This part holds four copper terminal posts over a potted transformer while the compound sets, and afterwards takes the torque, about 3 N m, of the M5 screws driven into them. From the middle of the pot's 86 mm square mouth, hexagonal posts 14 mm across flats stand at x ±10, y −32 (battery, 60 V) and 10 mm ones at x ±10, y 13 (bus, 500 V); all rise from below, their flanges stopping 2 mm under the mouth, and a 4 mm temperature sensor stands at x 0, y 29.2. Two notches in the pot's rim, 42.2 wide, 2 deep and 96.2 apart over their ends, carry the part under an earthed wall 2 mm thick with a 50 × 88 window; compound is poured past it, the coil may reach 130 °C, battery and bus need 8 mm between them, and 40,000 are made a year.

Holding and insulating four hexagons calls for a moulding. PBT with 30% glass is stiff and stands the heat. It must be a flame-retardant grade, UL 94 V-0, as the plain one burns.

The plate is 42 × 96 × 2 and lies flush in the notches. The wall's window is 88 long, so it traps 4 mm of each end. On both sides 22 mm of the mouth stay open for pouring.

Each post's hexagonal socket rises 8 mm, which with the plate gives 10 of grip. On a 10 mm post, 3 N m puts 3,000 / (6 × 1.9) = 263 N on each flat, or 263 / (10 × 2.9) = 9 MPa if all 10 mm bear evenly. They don't: the socket's draft leaves 0.1 of play across the flats at its top and 0.3 at its foot, so the top bears first. On the upper 3 mm alone it would be 263 / (3 × 2.9) = 30 MPa, and the 2 mm wall is stretched there as well, so sample mouldings have to take the 3 N m before the mould is passed. 

The hexagons are turned so that flats face each other across each pair. The large sockets stand 2 mm apart; corner to corner they would collide.

Above the plate, battery and bus posts are 31 mm apart. A 4.2 mm hole takes the sensor. Everything draws along the posts, so a two-plate mould does.

The part in CadQuery (millimetres):

```python
"""Transformer header."""

import math
import cadquery as cq

MOULD_DRAFT = 1


def grid(xs, ys):
    return [(x, y) for y in ys for x in xs]


def row(middle, pitch, count):
    return [middle + pitch * (k - (count - 1) / 2) for k in range(count)]


SEAL_ROOM = 2
COIL_L = 54
COIL_POST, PRIMARY_POST = 10, 14  # across the flats
CROP_EDGE = 0.3
HEADER, HEADER_T, HEADER_PLAY = (42, 96, 3), SEAL_ROOM, 0.1  # width, length, corner; it lies in two notches of the pot's land
SOCKET_WALL, SOCKET_H, SOCKET_DRAFT, POST_TURN = 2, 8, 0.6, 30
PRIMARY_PAIR, SECONDARY_PAIR = (grid(row(0, 20, 2), [y]) for y in (-32, 13))
POSTS = [(PRIMARY_PAIR, PRIMARY_POST), (SECONDARY_PAIR, COIL_POST)]
PROBE_D = 4
PROBE_PLAY = 0.2
PROBE_OFF = PROBE_D / 2 + PROBE_PLAY
PROBE = (0, COIL_L / 2 + PROBE_OFF)


def lean(height, angle=MOULD_DRAFT):
    return height * math.tan(math.radians(angle))


def hexagons(points, flats, z, height, draft):
    """Drafted hexagonal prisms that stand on z, measured across the flats at their foot."""
    radius = flats / 2 / math.cos(math.radians(30))
    turns = [math.radians(POST_TURN + 60 * k) for k in range(6)]
    corners = [(radius * math.cos(turn), radius * math.sin(turn)) for turn in turns]
    prism = cq.Workplane("XY").polyline(corners).close().extrude(height, taper=draft).val()
    return cq.Workplane("XY").pushPoints([(x, y, z) for x, y in points]).eachpoint(lambda place: prism.moved(place))


width, length, corner = HEADER

header = (
    cq.Workplane("XY")
    .box(width, length, HEADER_T, centered=(True, True, False))
    .translate((0, 0, -HEADER_T))
    .edges("|Z")
    .fillet(corner)
    .faces("<Z")
    .edges()
    .chamfer(CROP_EDGE)
)

for points, flats in POSTS:
    header = header.union(hexagons(points, flats + 2 * SOCKET_WALL, 0, SOCKET_H, MOULD_DRAFT))

# The upright corners of the sockets, then the edges at which they stand on the plate
header = header.edges(
    cq.selectors.BoxSelector((-width / 2, -length / 2, 1), (width / 2, length / 2, SOCKET_H - 1))
).fillet(SOCKET_WALL)
header = header.edges(
    cq.selectors.BoxSelector(
        (-width / 2 + 1, -length / 2 + 1, -0.1), (width / 2 - 1, length / 2 - 1, 0.1), boundingbox=True
    )
).fillet(0.6)

for points, flats in POSTS:
    foot = flats + HEADER_PLAY + 2 * lean(HEADER_T + SOCKET_H, SOCKET_DRAFT)
    header = header.cut(hexagons(points, foot, -HEADER_T, HEADER_T + SOCKET_H, SOCKET_DRAFT))

header = header.cut(
    cq.Workplane("XY").pushPoints([PROBE]).circle((PROBE_D + PROBE_PLAY) / 2).extrude(-HEADER_T)
)

result = header
```
